Design the front shield of a closed servo motor. It carries the motor on the machine and holds the front bearing. Depths count from the mounting face, rearward.

- Machine: spigot 95 j6, 3 high; four 9 mm holes on a 115 circle, on the diagonals. M8 screws with 16 mm washers go in from behind.
- Housing: starts at 47; 113 square, corner radius 21, bore 100, sealed by an O-ring 97 x 1.5. Four M5 tie rods on a 92 square end at 34; their nuts go on from the front.
- Bearing: 47 x 14, front face at 11. A 64 mm steel cap behind it has four M4 threads on a 54 circle, and a spigot 46.9 across and 1.6 high that enters the bearing's seat and clamps the bearing.
- Shaft: a 24 mm sleeve passes through, with a 24 x 32 x 4 lip ring. Between sleeve and bearing, from 9.8 to 11, a circlip turns with the shaft, 27 mm across its ears.

Loads: 890 N across the bearing, 26 Nm about the shaft. Coolant splash, IP64. 5,000 a year.

The mounting screws and the rod nuts share the same four corners, and both need a spanner from the side. So the part is a flange and a plate joined by a narrow neck, with 32 mm between them. At 5,000 a year I die cast it in A380; four slides form the corner pockets, whose walls lean 2° for them.

The flange is 104 square and 8 thick. Its back is milled flat from 48.5 mm outward along each diagonal, so that the washers sit square despite the draft. The neck is hollow, with walls of 3.5 to 4 mm at the corners. Inside the spigot, eight ribs stiffen a 3 mm wall.

Bearing seat, seal seat, spigot and housing register are turned, as they must run true to each other. The cap's screws enter from the flange side, with their heads sunk below the mounting face and sealing rings under them. The register has a groove 97.7 in diameter, which squeezes the O-ring by 0.35 mm.

The part in CadQuery (millimetres):

```python
"""Front shield."""

import cadquery as cq
from math import asin, cos, degrees, radians, sin, sqrt, tan

BODY, BODY_CORNER = 113, 21
HOUSING_AT = 47
SCREW_SINK = 8.4
STOCK = 0.5  # on cast faces that are machined
CAST_BLEND = 1
LEAD_IN = 0.5
ROD_SQUARE = 92
ROD_HOLE = 5.5
CLEARANCE = {3: 3.4, 4: 4.5, 5: 5.5}
FLANGE, FLANGE_ROUND, FLANGE_THICK = 104, 138, 8
SPIGOT, SPIGOT_HIGH, MOUNT_CIRCLE, MOUNT_HOLE = 95, 3, 115, 9
NECK_FLAT, NECK_BLEND, FLAT_BLEND, NECK_WALL, PLATE_AT = 31, 5, 3, 4, 40
NECK_DIAGONAL = (FLANGE + NECK_FLAT) / sqrt(8)
NECK_RIB, NECK_RIB_FROM, NUT_SEAT_FROM, SLIDE_DRAFT = 3, 10, 59.5, 2
BOLT_SEAT_FROM = 48.5  # from here outward the flange's back is milled flat, for M8 washers of 16
RECESS, RECESS_FLOOR, FRONT_WALL = 87, 6.5, 3
NOSE, NOSE_FACE, RECESS_RIB, RECESS_RIB_FACE, RECESS_RIBS = 40, 1.5, 5, 2, 8
CAP_CIRCLE, CAP_BOSS, CAP_BOSS_FACE, CAP_SEAT = 54, 13, 3, 7.5
SHAFT_GAP = 25
SEAL, SEAL_AT, SEAL_WIDE = 32, 3.5, 4  # behind the nose
FRONT_HUB, FRONT_HUB_END, CAP_LOBE = 55, 26, 8.5
RELIEF_WIDE, RELIEF_LONG, RELIEF_FLOOR = 2, 36, 5
REGISTER, REGISTER_LONG, REGISTER_PLAY, REGISTER_INSIDE = 100, 7, 0.03, 94.4
GROOVE = 97.7
GROOVE_WIDE = 2
GROOVE_FROM = 2.5
FRONT_BEARING, FRONT_BEARING_AT = 47, 11  # 6204, locating
BEARING_RELIEF = 41
CAP = 64
CORE_DRAFT = 1
BOSS_DRAFT = 2
CAP_DRAFT = 4


def lean(height, angle):
    return height * tan(radians(angle))


def polar(radius, angle):
    return radius * cos(radians(angle)), radius * sin(radians(angle))


def corners(wide, high=None):
    return [(i * wide / 2, j * (high or wide) / 2) for i, j in ((1, 1), (-1, 1), (-1, -1), (1, -1))]


def around(radius, first, count):
    return [polar(radius, first + 360 * k / count) for k in range(count)]


def repeated(body, count, first=0):
    """Copies of a body, turned about the shaft."""
    shape = body.val()
    return cq.Workplane("XY").polarArray(0, first, 360, count).eachpoint(lambda at: shape.moved(at))


def section(*points, plane="XZ"):
    """A closed outline; a point's third number rounds that corner."""
    outline = cq.Sketch().polygon([p[:2] for p in (*points, points[0])])
    for p in points:
        if len(p) > 2:
            outline = outline.vertices(cq.NearestToPointSelector((p[0], p[1], 0))).fillet(p[2]).reset()
    return cq.Workplane(plane).placeSketch(outline)


def turned(*points):
    """An outline of radii and heights, revolved about the shaft."""
    return section(*points).revolve(360, (0, 0, 0), (0, 1, 0))


def pin(tip, tip_z, root_z, draft=BOSS_DRAFT):
    """A round boss or core pin that widens from its tip to its root."""
    return turned((0, tip_z), (tip / 2, tip_z), (tip / 2 + lean(abs(root_z - tip_z), draft), root_z), (0, root_z))


def web(start, end, wide, tip_z, root_z, draft=BOSS_DRAFT):
    """A round-ended rib between two radii along +x that widens from its tip to its root."""
    root = wide + 2 * lean(abs(root_z - tip_z), draft)
    return (
        cq.Workplane("XY", origin=((start + end) / 2, 0, root_z))
        .slot2D(end - start + root, root)
        .extrude(tip_z - root_z, taper=draft)
    )


def register(face, way):
    """A shield's register with its O-ring groove, from the tip to the joint face; way: the side on which it stands."""
    r, tip = (REGISTER - REGISTER_PLAY) / 2, face + way * REGISTER_LONG
    near, far = face + way * GROOVE_FROM, face + way * (GROOVE_FROM + GROOVE_WIDE)
    return [(r - LEAD_IN, tip), (r, tip - way * LEAD_IN), (r, far), (GROOVE / 2, far), (GROOVE / 2, near), (r, near), (r, face)]


BEYOND = BODY  # a radius clear of every piece
SPIGOT_OUTLINE = [(SPIGOT / 2 - LEAD_IN, -SPIGOT_HIGH), (SPIGOT / 2, LEAD_IN - SPIGOT_HIGH), (SPIGOT / 2, 0)]
SEAL_BORE = [(SEAL / 2 + LEAD_IN, SEAL_AT + SEAL_WIDE + LEAD_IN), (SEAL / 2, SEAL_AT + SEAL_WIDE), (SEAL / 2, SEAL_AT), (SHAFT_GAP / 2, SEAL_AT), (SHAFT_GAP / 2, NOSE_FACE)]
CLIP_ROOM = SEAL_BORE[0]
FRONT_BORE = [(FRONT_BEARING / 2 + LEAD_IN, FRONT_HUB_END), (FRONT_BEARING / 2, FRONT_HUB_END - LEAD_IN),
              (FRONT_BEARING / 2, FRONT_BEARING_AT), (BEARING_RELIEF / 2, FRONT_BEARING_AT)]
NECK_FLOOR = RECESS_FLOOR + FRONT_WALL
FRONT_END = HOUSING_AT + REGISTER_LONG
CAP_SCREWS = around(CAP_CIRCLE / 2, 0, 4)
MOUNT_HOLES = around(MOUNT_CIRCLE / 2, 45, 4)
RODS = corners(ROD_SQUARE)


def neck_pocket():
    """The room between flange and plate at one corner, along +x; both its walls lean for the slides."""
    far, floor = FLANGE_ROUND / 2 + 5, PLATE_AT - lean(NUT_SEAT_FROM - NECK_DIAGONAL, SLIDE_DRAFT)
    back = lambda u: FLANGE_THICK - lean(u - FLANGE_ROUND / 2, SLIDE_DRAFT) + 0.2
    return section((NECK_DIAGONAL, back(NECK_DIAGONAL), 0.8), (far, back(far)), (far, PLATE_AT + 2), (NUT_SEAT_FROM, PLATE_AT + 2),
                   (NUT_SEAT_FROM, PLATE_AT), (NECK_DIAGONAL, floor, NECK_BLEND)).extrude(BODY / 2, both=True)


def neck_rib():
    """A wedge that rises from the neck's flat to the plate's edge."""
    foot = FLANGE / 2 - 1
    root = NECK_RIB / 2 + lean(BODY / 2 - foot, CAP_DRAFT)
    flanks = section((foot, -root), (BODY / 2, -NECK_RIB / 2), (BODY / 2, NECK_RIB / 2), (foot, root), plane="XY").extrude(HOUSING_AT)
    return (
        section((foot, NECK_RIB_FROM), (FLANGE / 2, NECK_RIB_FROM), (BODY / 2 - 0.2, PLATE_AT), (foot, PLATE_AT))
        .extrude(NECK_RIB, both=True)
        .intersect(flanks)
    )


def neck_blend():
    """The round between a flat of the neck and the plate."""
    foot, top = FLANGE / 2, PLATE_AT - 0.3
    x, z = polar(FLAT_BLEND, 135)
    return (
        cq.Workplane("XZ")
        .moveTo(foot - 1, top - FLAT_BLEND)
        .lineTo(foot, top - FLAT_BLEND)
        .threePointArc((foot + FLAT_BLEND + x, top - FLAT_BLEND + z), (foot + FLAT_BLEND, top))
        .lineTo(foot + FLAT_BLEND, top + 1)
        .lineTo(foot - 1, top + 1)
        .close()
        .extrude(NECK_FLAT, both=True)
    )


def neck_room():
    """The hollow of the neck, which the rear die forms."""
    deep, mouth = FRONT_END + STOCK - RELIEF_FLOOR, FRONT_END + STOCK
    wall = lambda z: REGISTER_INSIDE / 2 - lean(mouth - z, CORE_DRAFT)
    # behind each flat a relief cores out the heavy place where neck and flange meet
    relief = turned((wall(NECK_FLOOR), NECK_FLOOR), (wall(RELIEF_FLOOR), RELIEF_FLOOR, 0.6), (wall(RELIEF_FLOOR) - RELIEF_WIDE + 0.3, RELIEF_FLOOR, 0.6),
                    (wall(NECK_FLOOR) - RELIEF_WIDE - 0.1, NECK_FLOOR))
    bar = cq.Workplane("XY", origin=(0, 0, NECK_FLOOR)).rect(BODY, RELIEF_LONG).extrude(RELIEF_FLOOR - NECK_FLOOR, taper=CAP_DRAFT)
    relief = relief.intersect(bar.union(bar.rotate((0, 0, 0), (0, 0, 1), 90)))
    side = 2 * (NECK_DIAGONAL - NECK_WALL + lean(deep, CORE_DRAFT))
    flats = (
        cq.Workplane("XY", origin=(0, 0, mouth))
        .rect(side, side)
        .extrude(-deep, taper=CORE_DRAFT)
        .rotate((0, 0, 0), (0, 0, 1), 45)
    )
    return (
        turned((0, mouth), (wall(mouth), mouth), (wall(NECK_FLOOR), NECK_FLOOR), (0, NECK_FLOOR))
        .union(relief)
        .intersect(flats)
    )


def flange_recess():
    """The eight pockets inside the spigot, between nose, ribs and screw bosses."""
    mouth = -SPIGOT_HIGH - STOCK
    rim, nose = RECESS / 2 - lean(RECESS_RIB_FACE - mouth, CAP_DRAFT), NOSE / 2 + lean(RECESS_RIB_FACE - NOSE_FACE, CAP_DRAFT)
    reach = lambda r: 180 / RECESS_RIBS - degrees(asin(RECESS_RIB / 2 / r))
    outline = (
        cq.Sketch()
        .segment(polar(nose, -reach(nose)), polar(rim, -reach(rim)))
        .arc(polar(rim, -reach(rim)), (rim, 0), polar(rim, reach(rim)))
        .segment(polar(rim, reach(rim)), polar(nose, reach(nose)))
        .arc(polar(nose, reach(nose)), (nose, 0), polar(nose, -reach(nose)))
        .assemble()
        .reset()
        .vertices()
        .fillet(1.5 * CAST_BLEND)
        .reset()
    )
    pocket = (
        cq.Workplane("XY", origin=(0, 0, RECESS_RIB_FACE))
        .placeSketch(outline)
        .extrude(RECESS_FLOOR - RECESS_RIB_FACE, taper=CAP_DRAFT)
        .faces(">Z")
        .edges()
        .fillet(CAST_BLEND)
    )
    boss = web(NOSE / 2 - 4, CAP_CIRCLE / 2, CAP_BOSS, CAP_BOSS_FACE, RECESS_FLOOR + 1, CAP_DRAFT)
    return (
        turned((0, mouth), (RECESS / 2, mouth), (rim, RECESS_RIB_FACE), (nose, RECESS_RIB_FACE), (NOSE / 2, NOSE_FACE), (0, NOSE_FACE))
        .union(repeated(pocket, RECESS_RIBS))
        .cut(repeated(boss, len(CAP_SCREWS)))
    )


def plate():
    """The square plate against the housing; its front leans for the slides."""
    slope = section((0, PLATE_AT - 3), (BEYOND, PLATE_AT - 3), (BEYOND, PLATE_AT), (NUT_SEAT_FROM, PLATE_AT),
                    (0, PLATE_AT - lean(NUT_SEAT_FROM, SLIDE_DRAFT))).extrude(BEYOND, both=True)
    body = (
        cq.Workplane("XY", origin=(0, 0, PLATE_AT - 1))
        .rect(BODY, BODY)
        .extrude(HOUSING_AT + STOCK - PLATE_AT + 1)
        .edges("|Z")
        .fillet(BODY_CORNER)
    )
    for angle in (45, 135, 225, 315):
        body = body.cut(slope.rotate((0, 0, 0), (0, 0, 1), angle))
    return body


def cast_front_shield():
    """Die casting: two halves along the shaft, and a slide on each of the four sides."""
    base = cq.Workplane("XY", origin=(0, 0, -STOCK))
    high = PLATE_AT + STOCK + 1
    seat, step = FRONT_BEARING / 2 - STOCK, SEAL_AT + STOCK
    bore = turned((0, NOSE_FACE), (SHAFT_GAP / 2 - 0.6, NOSE_FACE), (SHAFT_GAP / 2 - 0.3, step), (SEAL / 2 - 0.7, step), (SEAL / 2 - 0.3, CLIP_ROOM[1]), CLIP_ROOM,
                  (BEARING_RELIEF / 2, FRONT_BEARING_AT - 0.4), (BEARING_RELIEF / 2 + 0.1, FRONT_BEARING_AT + STOCK), (seat - 0.3, FRONT_BEARING_AT + STOCK),
                  (seat + 0.2, FRONT_HUB_END + STOCK), (0, FRONT_HUB_END + STOCK))
    screw_sink = pin(SCREW_SINK, CAP_SEAT, CAP_BOSS_FACE, CAP_DRAFT).translate((CAP_CIRCLE / 2, 0, 0))
    lobe = web(FRONT_HUB / 2 - 4, CAP_CIRCLE / 2, CAP_LOBE, FRONT_HUB_END + STOCK, NECK_FLOOR)
    return (
        base.rect(FLANGE, FLANGE)
        .extrude(high)
        .intersect(cq.Workplane("XY", origin=(0, 0, -STOCK)).circle(FLANGE_ROUND / 2).extrude(high))
        .union(repeated(neck_blend(), 4))
        .cut(repeated(neck_pocket(), 4, 45))
        .union(plate())
        .union(repeated(neck_rib(), 4))
        .union(pin(SPIGOT + 1.6 * STOCK, -SPIGOT_HIGH - STOCK, -STOCK))
        .union(pin(REGISTER + 1.6 * STOCK, FRONT_END + STOCK, HOUSING_AT + STOCK))
        .cut(flange_recess())
        .cut(neck_room())
        .cut(repeated(screw_sink, len(CAP_SCREWS)))
        .union(pin(FRONT_HUB, FRONT_HUB_END + STOCK, NECK_FLOOR))
        .union(repeated(lobe, len(CAP_SCREWS)))
        .cut(bore)
    )


bolt_seat = (
    cq.Workplane("XY")
    .box(BODY / 4, BODY / 2, 2, centered=(False, True, False))
    .translate((BOLT_SEAT_FROM, 0, FLANGE_THICK))
)

shield = (
    cast_front_shield()
    .cut(turned((0, -SPIGOT_HIGH - 1), (0, -SPIGOT_HIGH), *SPIGOT_OUTLINE, (BEYOND, 0), (BEYOND, -SPIGOT_HIGH - 1)))
    .cut(turned((0, FRONT_END + 1), (0, FRONT_END), *register(HOUSING_AT, 1), (BEYOND, HOUSING_AT), (BEYOND, FRONT_END + 1)))
    .cut(turned((0, NOSE_FACE), *SEAL_BORE[::-1], (CLIP_ROOM[0], FRONT_BEARING_AT), *FRONT_BORE[::-1], (CAP / 2 + 1, FRONT_HUB_END),
                (CAP / 2 + 1, FRONT_HUB_END + 1), (0, FRONT_HUB_END + 1)))
    .cut(repeated(bolt_seat, len(MOUNT_HOLES), 45))
)
shield = (
    shield.copyWorkplane(cq.Workplane("YX"))
    .pushPoints(MOUNT_HOLES)
    .cskHole(MOUNT_HOLE, MOUNT_HOLE + 2, 90, depth=FLANGE_THICK + 1)
)
shield = (
    shield.copyWorkplane(cq.Workplane("XY", origin=(0, 0, FRONT_END)))
    .pushPoints(CAP_SCREWS)
    .hole(CLEARANCE[4])
)
shield = (
    shield.copyWorkplane(cq.Workplane("XY", origin=(0, 0, HOUSING_AT)))
    .pushPoints(RODS)
    .hole(ROD_HOLE, HOUSING_AT - PLATE_AT + 1)
)

result = shield
```
